- Holds a touch display against the back of an instrument's front panel, squeezing a foam gasket from 2 mm to 1.4 mm.
- Datum: the display's centre. The module is 112 × 68 mm, and in place its back lies level with the ends of four M3 standoffs.
- Standoffs: 45 mm to each side, 37 mm up and down.
- On the module's back, parts stand 3 mm high from 38 mm left to 22 mm right of centre and 18 mm up and down. A cable socket reaches 37 mm to the right and is plugged from behind.
- A circuit board at the same depth begins 57 mm to the right. Up and down there are 45 mm.
- Dry, indoors, 400 a year.

Display back and standoff ends are level, so a flat frame can rest on both: no bends, and the standoffs set the gasket's squeeze, however hard the screws are driven.

I cut it from 1.2 mm DC01 by laser, tumble it and zinc plate it. It is 108 × 84 mm. The width leaves 3 mm to the neighbouring board; the height takes in the standoffs with 5 mm beyond their centres.

The window is 94 × 54 mm. That leaves a rim 7 mm wide on the module all round, so the gasket is pressed evenly, and keeps 9 mm clear of the parts on its back and 10 mm beside the socket for the plug. Corners inside and out are 4 mm round. Four plain 3.4 mm holes take M3 screws.

The model, in CadQuery:

```python
"""Display bracket."""

import cadquery as cq

CLEAR = {3: 3.4, 4: 4.5}
SHEET = 1.2
DISPLAY_W = 112
DISPLAY_POSTS = [(x, s) for s in (-37, 37) for x in (-45, 45)]
FRAME_H, FRAME_WINDOW = 84, (94, 54)

window = cq.Workplane("XY").rect(*FRAME_WINDOW).extrude(SHEET).edges("|Z").fillet(4)
holes = cq.Workplane("XY").pushPoints(DISPLAY_POSTS).circle(CLEAR[3] / 2).extrude(SHEET)

frame = (
    cq.Workplane("XY")
    .rect(DISPLAY_W - 4, FRAME_H)
    .extrude(SHEET)
    .edges("|Z")
    .fillet(4)
    .cut(window)
    .cut(holes)
)

result = frame
```
